Please design the arm that carries the rear of an embroidery machine's table. Four are used per machine, 240 a year, and I want one part for all four places.

The root is welded to the rear face of a 100 mm high bed tube, and the arm's top is level with the top of that tube. Distances are from this face.
- The two outer arms carry table props, 16 mm in diameter, at 60 and 560 mm. An M5 screw comes down through each prop into the arm.
- The two inner arms carry the welded 8 mm base plate of a belt drive on top. A sheet cover is screwed to their undersides with M5 screws at 535 and 585 mm.
- The cover's rear wall stands at 713 mm.

Worst load: a person leans with 500 N on the table's edge, 715 mm out. The table should not sag noticeably. Painted with the stand.

One part for four places means that every arm gets both sets of holes: two on top for the props and two below for the cover. Each place leaves one set unused, which is simpler than keeping two kinds apart.

It is rectangular tube, 100 wide, 50 high and 5 thick, sawn square to 600 mm. That takes the last prop 40 mm from the end and stays clear of the cover's wall. The top, flat over 80 mm between its rounded corners, gives the drive's base a broad seat.

The lean makes 500 × 715 = 358 N m at the root. With a section modulus of about 21,000 mm³, rounded corners counted, the stress is 17 MPa, and the outer prop sinks about 0.35 mm.

The 5 mm wall is there for the threads as well: M5 gets six turns straight in the tube, with no nuts to reach inside. S235 suits the welding.

CAD program (FreeCAD, mm):

```python
"""Rear outrigger.

The tube runs along z from its welded root at z = 0, and its top is on +y: here FRONT drills down from the top, and REAR up from below.
REAR_BED_Y and APRON_SCREWS are counted from the machine's zero, 435 in front of the root."""

import FreeCAD as App
import Part
from FreeCAD import Vector

REAR, FRONT = Vector(0, 1, 0), Vector(0, -1, 0)
REAR_BED_Y = 385
PROP_IN = 40
PROP_ROOT = 60
REAR_OUTRIGGER_L = 600
APRON_SCREWS = (970, 1020)


def block(x0, x1, y0, y1, z0, z1, r):
    box = Part.makeBox(x1 - x0, y1 - y0, z1 - z0, Vector(x0, y0, z0))
    return box.makeFillet(r, [e for e in box.Edges if e.BoundBox.ZLength > (z1 - z0) / 2])


def holes(shape, d, depth, points, way):
    return shape.cut([Part.makeCylinder(d / 2, depth, Vector(*p), way) for p in points])


def hollow(w, h, wall, length):
    """Rectangular steel tube (EN 10219) along z."""
    outside = block(-w / 2, w / 2, -h / 2, h / 2, 0, length, r=2 * wall)
    inside = block(wall - w / 2, w / 2 - wall, wall - h / 2, h / 2 - wall, 0, length, r=wall)
    return outside.cut(inside)


def cantilever(w, h, length, props=(PROP_ROOT,)):
    """A tube that carries a table prop near its tip, and more of them so far from its root."""
    tube = hollow(w, h, 5, length)
    return holes(tube, 5, 5, [(0, h / 2, z) for z in (*props, length - PROP_IN)], FRONT)


p = cantilever(100, 50, REAR_OUTRIGGER_L)
p = holes(p, 5, 5, [(0, -25, y - REAR_BED_Y - 50) for y in APRON_SCREWS], REAR)

result = p
Part.show(result)
```
